This is the moving flap on the left trailing edge of a small tailless aircraft; it steers both pitch and roll.

Datum: the hinge line on the upper skin, at the control horn. The wing's opening runs from 83 mm inboard to 182 mm outboard. Its ends lie along the flight direction, 5 degrees off square to the hinge. Its front wall is about 0.8 mm ahead of the hinge, and the wing's trailing edge lies 27 mm behind.

Adhesive hinge film joins wing and flap above and below. The flap swings 43 degrees each way. The horn's 2 mm thick tang goes right through it, from 10 to 16 mm behind the hinge.

Air load gives 0.04 N m about the hinge; a jammed flap sees 0.2 N m. The wing is 5.5 mm thick at the hinge and 3 mm at its trailing edge, the least the moulder can do. Quantity: 3,000 a year.

The flap should be light and continue the wing's surface, so it is moulded in the same bead foam. It tapers from about 5 mm behind the bevel to 3 mm at the trailing edge.

Swinging down closes the gap under the hinge. The front face is therefore cut back at about 45 degrees (nominally 46), 2 more than the travel. A 1.5 mm land at the top keeps the edge from being a feather of foam and gives the film a firm corner. It is still under the moulder's 3 mm and needs a trial.

The front stands 0.75 mm behind the hinge line, leaving about 1.5 mm to the wing for the film to flex in. Each end also has at least 1.5 mm of clearance, so the top is about 262 mm long.

A 2.1 x 6.1 mm slot takes the horn's tang through the full thickness. The outer end lies 180 mm from the horn, and foam alone is too soft to hold it. The air load on that stretch is 0.04 x 180 / 262 = 0.027 N m. With a shear modulus of about 4 MPa and a torsion constant of about 560 mm4, bare foam would twist by 27 x 180 / (2 x 4 x 560) = 1.1 rad, some 60 degrees; the hinge film stiffens only the front.

The flap therefore has a skin of 0.05 mm polyester film, bonded all over and closed round the section by a 5 mm lap underneath, with a slit for the tang. The skin goes on before the hinge film and the horn, is roughened where the horn is glued, and adds about 1.2 g of film. Round 103 mm2 of foam with a girth of 58 mm, the film adds 4 x 103 x 103 x 0.05 / 58 = 37 mm4 at about 1,500 MPa, which cuts the twist to under 3 degrees. That is to be tested. The model below is the foam under this skin.

CAD program (FreeCAD, mm):

```python
"""Left elevon."""

import math
import FreeCAD as App
import Part
from FreeCAD import Vector


def tan(degrees):
    return math.tan(math.radians(degrees))


DRAFT = 1.5  # all foam walls
GLUE = 0.1  # bond line and play of glued parts
KINK_X = 137
TE_SWEEP = 5
TE_TOP, TE_BOTTOM = 2, 1
LAND_SLOPE = 0.06
FLAT_SLOPE = 0.033
ELEVON_X, ELEVON_CHORD, ELEVON_GAP = (KINK_X, 401), 27, 1.5
BEVEL, BEVEL_LAND = 46, 1.5
HORN_X = 220
HORN_T = 2
TANG = (10, 16)


def pocket(size, at, z0, z1):
    """A drafted room: its size holds at z0, and it opens toward z1."""
    wires = []
    for z in (z0, z1):
        grow = abs(z - z0) * tan(DRAFT)
        dx, dy = size[0] / 2 + grow, size[1] / 2 + grow
        corners = [(-dx, -dy), (dx, -dy), (dx, dy), (-dx, dy), (-dx, -dy)]
        wires.append(Part.makePolygon([Vector(at[0] + x, at[1] + y, z) for x, y in corners]))
    return Part.makeLoft(wires, True, True)


ELEVON_ENDS = [(x - HORN_X) / math.cos(math.radians(TE_SWEEP)) for x in ELEVON_X]


def elevon_depth(y):
    """The elevon's thickness at y behind the hinge."""
    return TE_TOP + TE_BOTTOM + (ELEVON_CHORD - y) * (LAND_SLOPE + FLAT_SLOPE)


def tang_slot():
    return pocket((HORN_T + GLUE, TANG[1] - TANG[0] + GLUE), (0, sum(TANG) / 2), 0.5, -8)


def elevon_outline():
    """From the hinge down the bevel and round the trailing edge."""
    front = ELEVON_GAP / 2
    heel = front + (elevon_depth(5) - BEVEL_LAND) * tan(BEVEL)
    return [
        (front, 0),
        (front + 0.1, -BEVEL_LAND),
        (heel, -elevon_depth(heel)),
        (ELEVON_CHORD - 0.1, -elevon_depth(ELEVON_CHORD)),
        (ELEVON_CHORD, 0),
    ]


def make_left_elevon():
    """The hinge is the x axis, the upper skin lies at z = 0."""
    # This is the foam; a closed skin of 0.05 mm polyester film is bonded on after moulding
    wires = []
    for end, way in zip(ELEVON_ENDS, (1, -1)):
        points = [
            Vector(end + way * (ELEVON_GAP - z * tan(DRAFT)) + y * tan(TE_SWEEP), y, z)
            for y, z in elevon_outline()
        ]
        wires.append(Part.makePolygon(points + points[:1]))
    elevon = Part.makeLoft(wires, True, True)
    return elevon.cut(tang_slot())


result = make_left_elevon()
Part.show(result)
```
